We need the working surface of a welding table. It closes a box 1,500 x 1,000 mm outside, with 22 mm side walls flush with its edges. Ribs 16 mm thick run along the long centre line and across the table, 250 mm either side of the middle.

Tooling follows the 28 mm system: bores of 28.0 to 28.2 mm, 100 mm apart, first row 50 mm from each edge, in 25 mm plate. Bolts have 27.96 mm shanks. Their 10 mm balls spread to 32.6 mm across, with centres 1.35 mm below the underside, and pull up on a 45° seat. Holes in the stops are 28.02 to 28.08 mm, placed within 0.03 mm, and two bolts must always enter together.

The top carries 1,800 kg spread out. Unloaded, it must be flat within 0.2 mm. Expect spatter, grinding dust and knocks; welding current returns through it. We build 300 a year.

The grid gives 15 x 10 = 150 bores in a 1,500 x 1,000 x 25 mm plate. S355 welds readily to the walls and ribs, which stiffen it. Welding distorts the box, so the plasma-cut plate is welded in and stress-relieved first. The top is then faced and bored in one set-up.

Bores are 28.02 to 28.08 mm, placed within 0.08 mm. With the stop's 0.03 mm that makes 0.11 mm of error. Two 27.96 mm shanks take up at least 2 x 0.06 = 0.12 mm, so both enter.

Under the plate, each bore has a 3 mm, 45° chamfer. The balls touch it about 2.2 mm above the underside, clear of both its edges. A 1.5 mm chamfer on top leads the bolt in.

The surface is nitrided against spatter and wear, and blackened instead of painted, so current can pass. Corners are rounded to 4 mm and the upper rim is chamfered 1 mm.

The part in FreeCAD (millimetres):

```python
"""Top plate."""

import FreeCAD as App
import Part
from FreeCAD import Vector

BORE, PITCH, PLATE = 28.05, 100, 25
MOUTH = 1.5  # chamfer where a bolt goes in
BALL_SEAT = 3  # chamfer under the plate, on which the balls pull
WIDTH = 1000
LENGTH = 1500
COLUMNS, ROWS = WIDTH // PITCH, LENGTH // PITCH
CORNER_R, TOP_EDGE = 4, 1

box = Part.makeBox(WIDTH, LENGTH, PLATE, Vector(-WIDTH / 2, -LENGTH / 2, 0))
top_edges = [e for e in box.Edges if e.CenterOfMass.z > PLATE - 0.01]
upright_edges = [e for e in box.Edges if e.BoundBox.ZLength > PLATE / 2]
plate = box.makeChamfer(TOP_EDGE, top_edges)
plate = plate.common(box.makeFillet(CORNER_R, upright_edges))

r = BORE / 2
profile = Part.makePolygon([
    Vector(0, 0, 0),
    Vector(r + BALL_SEAT, 0, 0),
    Vector(r, 0, BALL_SEAT),
    Vector(r, 0, PLATE - MOUTH),
    Vector(r + MOUTH, 0, PLATE),
    Vector(0, 0, PLATE),
    Vector(0, 0, 0),
])
bore = Part.Face(profile).revolve(Vector(0, 0, 0), Vector(0, 0, 1), 360)

bores = [
    bore.translated(Vector((i - (COLUMNS - 1) / 2) * PITCH, (j - (ROWS - 1) / 2) * PITCH, 0))
    for i in range(COLUMNS)
    for j in range(ROWS)
]

result = plate.cut(bores)
Part.show(result)
```
